Keep two steel sheets 8 mm apart at four M4 studs. The upper sheet, part of a hot plate, runs at up to 200 °C and the lower one at about 100 °C, and as little heat as possible should cross. The studs pass through both sheets and are tightened from below, so the spacer is clamped. On top of that, a hand leaning on the unit may add 170 N at one stud.

There is little room beside it. A 15 mm washer hangs under the upper sheet, centred 14.8 mm from the stud, and can move about 0.7 mm closer when hot. Annual need is 4,000 pieces, slipped on by hand.

A steel sleeve would carry heat straight across, so I use steatite. At about 2.5 W/mK, 63 mm² of section and 100 K over 8 mm, one spacer passes 2 W.

It is a plain ring, 10 mm outside, 8 mm high, with a 4.5 mm bore that slips over the M4 stud. The moving washer comes within about 6.6 mm of the stud's axis, so a radius of 5 mm stays clear of it. The hand's 170 N adds only some 3 MPa, and ceramic is strong in compression.

The ring is dry-pressed and used as fired. The outer edges have a 0.3 mm chamfer, since sharp ceramic edges chip.

CAD program (FreeCAD, mm):

```python
"""Spacer."""

import FreeCAD as App
import Part
from FreeCAD import Vector

CLEAR = {3: 3.4, 4: 4.5}  # clearance holes
SPACER_D, SPACER_H, SPACER_EDGE = 10, 8, 0.3  # ceramic, a thermal break under the upper sheet

spacer = Part.makeCylinder(SPACER_D / 2, SPACER_H)
rims = [e for e in spacer.Edges if isinstance(e.Curve, Part.Circle)]
spacer = spacer.makeChamfer(SPACER_EDGE, rims)
spacer = spacer.cut(Part.makeCylinder(CLEAR[4] / 2, SPACER_H + 2, Vector(0, 0, -1)))

result = spacer
Part.show(result)
```
